A pool cleaner's carrying handle also floats on a line, so that it can be hooked from the poolside. It is made as two hollow halves; this is the lower one. Datum: the joint plane, midway between the legs' roots; x toward the bow, mm.

- Upper half: legs at y ±44, 20 thick, thinning to 14 at x 0; bow at x 77.5 with 26 bends; pegs 10 thick to x -24. Its tongue, 1.2 deep and 1.4 wide, runs 1.6 inside the outline.
- The cleaner's wall, x -2.4 to -4.9 at the joint plane, is open from y 30.4 outward to the pegs. Downward it leans 10.5° away from the bow. The handle must lock behind it and come free when both sides are squeezed. Finger channels start at y 24.5 and are 6.5 deep.
- Carrying: 60 N at the bow, 55 N of it along x.
- A 2.5 line at (50, -58) pulls with 140 N on both halves together.
- Watertight joint; sun, chlorinated water; 50,000 a year.

To float, the handle needs a closed air space, so each half is an ASA shell with 3 mm walls. A rebate 1.2 mm deep takes the upper half's tongue, and the two are welded all round. The shells can be moulded without slides.

The lock is a spring arm beside each leg, 3 mm thick and 6 mm high, with a 1.8 mm barb that hooks behind the cleaner's wall. From barb to root it is 35 mm long. Snapping it in strains it by 1.5 x 3 x 1.8 / 35² = 0.7%. To free it, a finger presses in front of the wall, about 20 mm from the root, and the strain is 3 x 3 x 1.8 / (20 x (3 x 35 - 20)) = 1.0%. ASA bears that.

A fingertip needs about 16 mm beside the arm, and a channel that starts at y 24.5 leaves only 6, so a finger can't get in to squeeze it. The cleaner's designer is therefore asked to start the finger channels at y 13, at the same depth. That leaves 29.7 - 13 = 16.7 mm where the finger presses, and the arm suits it as it is. Without that change the handle locks, but can't be freed by hand.

The root stands in line with the barb, so a pull hardly bends the arm open: by about 0.5 mm of the 1.7 mm that it hooks. Each arm carries about 28 N. Its middle lies 2.4 mm off that line, which adds bending, and the stress comes to about 9 MPa. The barb's face leans 2° more than the wall, so it bears first at the joint plane, 3 mm above the arm's mid-height. That adds up to 28 x 3 / 18 = 5 MPa, which makes 14 MPa. One arm alone would see up to 27 MPa, still below ASA's yield of about 40 MPa.

Half of the line's eye is moulded outside one leg. With both halves, its section beside the 4 mm hole is about 31 mm², so 140 N gives 4.5 MPa.

The model, in CadQuery:

```python
"""Handle bottom."""

import math
import cadquery as cq

WALL = 2.5
DRAFT = 1
FINE = 0.5  # draft of ribs, bores and deep walls
TETHER_D = 2.5
GRIP_RISE = 11.5
GRIP_Y = 44
GRIP_L = 77.5
GRIP_R = 10
GRIP_BEND = 26
GRIP_TAPER, GRIP_ROOT_R, GRIP_PEG, GRIP_WALL = 40, 7, (5, 24), 3
CATCH_ROOT = 28
CATCH_Y = 30.5
CATCH_T = 3
CATCH_H = 6
CATCH_BARB = 1.8
CATCH_LEAD = 6
GRIP_STEP = 1.2  # the welded step between its halves
EYE_AT, EYE_R, EYE_T, EYE_ROOT = (50, -GRIP_Y - GRIP_R - 4), 5.5, 4.5, 24  # for the line, on the leg at -y


def lean(height, draft=DRAFT):
    return height * math.tan(math.radians(draft))


def polar(r, angle):
    return r * math.cos(math.radians(angle)), r * math.sin(math.radians(angle))


def leg_radius(along):
    return GRIP_R - (GRIP_R - GRIP_ROOT_R) * (1 - min(along / GRIP_TAPER, 1)) ** 2


def half_disc(plane, origin, r):
    return cq.Workplane(plane, origin=origin).moveTo(-r, 0).threePointArc((0, -r), (r, 0)).close()


def handle_form(wall):
    """The lower half of the handle as one solid; with a wall, the air in it."""
    r, straight, peg_r, peg_l = GRIP_R - wall, GRIP_L - GRIP_BEND, GRIP_PEG[0] - wall, GRIP_PEG[1] - wall
    leg = (
        cq.Workplane("XY")
        .spline(
            [(s, leg_radius(s) - wall) for s in (GRIP_TAPER, GRIP_TAPER / 2, wall / 2)],
            tangents=[(-1, 0), (-1, -0.17)],
        )
        .lineTo(-1.6 + wall / 3, peg_r)
        .lineTo(2 - peg_l, peg_r)
        .lineTo(-peg_l, peg_r - 1)
        .lineTo(-peg_l, 0)
        .lineTo(straight, 0)
        .lineTo(straight, r)
        .close()
        .revolve(180, (0, 0, 0), (-1, 0, 0))
        .translate((0, GRIP_Y, 0))
    )
    bend = half_disc("YZ", (straight, GRIP_Y, 0), r).revolve(90, (-GRIP_BEND, 0, 0), (-GRIP_BEND, -1, 0))
    bar = half_disc("XZ", (GRIP_L, GRIP_Y - GRIP_BEND, 0), r).extrude(GRIP_Y - GRIP_BEND)
    form = leg.union(bend).union(bar).mirror("XZ", union=True)
    if wall:
        return form

    at = cq.Workplane("XY", origin=(*EYE_AT, 0))
    root = (
        at.polyline([(-EYE_ROOT / 2, 8), polar(EYE_R - 0.05, 220), polar(EYE_R - 0.05, -40), (EYE_ROOT / 2, 8)])
        .close()
        .extrude(-EYE_T / 2, taper=2, combine=False)
    )
    hole = at.circle(TETHER_D / 2 + 0.75).extrude(-EYE_T / 2, taper=-2, combine=False)
    eye = at.circle(EYE_R).extrude(-EYE_T / 2, taper=2, combine=False).union(root).cut(hole)
    return form.union(eye)


def handle_catch():
    """A spring arm beside a leg. Its root stands in line with the barb, so that a pull hardly bends it open."""
    barb, root = -WALL - 2.5, CATCH_Y - CATCH_BARB / 2 - CATCH_T / 2
    outline = cq.Wire.makePolygon(
        [
            cq.Vector(x, y, 0)
            for x, y in [
                (CATCH_ROOT + 7, GRIP_Y - GRIP_R + 2.5),
                (CATCH_ROOT + 3, GRIP_Y - GRIP_R + 2.5),
                (CATCH_ROOT + 3, root + CATCH_T + 1),
                (CATCH_ROOT + 2, root + CATCH_T),
                (0, CATCH_Y + CATCH_T),
                (barb - CATCH_LEAD, CATCH_Y + CATCH_T),
                (barb - CATCH_LEAD, CATCH_Y + 0.6),
                (barb - 1.8, CATCH_Y - CATCH_BARB),
                (barb, CATCH_Y - CATCH_BARB),
                (barb, CATCH_Y),
                (0, CATCH_Y),
                (CATCH_ROOT + 2, root),
                (CATCH_ROOT + 7, root + 1.5),
            ]
        ],
        close=True,
    )
    foot = outline.offset2D(-lean(CATCH_H, FINE), "intersection")[0].translate(cq.Vector(0, 0, -CATCH_H))
    # the barb's face leans the same way as the cleaner's wall, but 2° more
    face = (
        cq.Workplane("XZ", origin=(0, CATCH_Y - 0.1, 0))
        .polyline([(barb, 0), (barb - lean(CATCH_H, GRIP_RISE + DRAFT), -CATCH_H), (barb + 1, -CATCH_H), (barb + 1, 0)])
        .close()
        .extrude(CATCH_BARB + 1)
    )
    return cq.Workplane(obj=cq.Solid.makeLoft([outline, foot], True)).cut(face)


core = handle_form(GRIP_WALL / 2)
rebate = core.faces(">Z").wires().toPending().extrude(-GRIP_STEP, combine=False)

bottom = (
    handle_catch()
    .mirror("XZ", union=True)
    .cut(core)
    .union(handle_form(0).cut(handle_form(GRIP_WALL)))
    .cut(rebate)
)

result = bottom
```
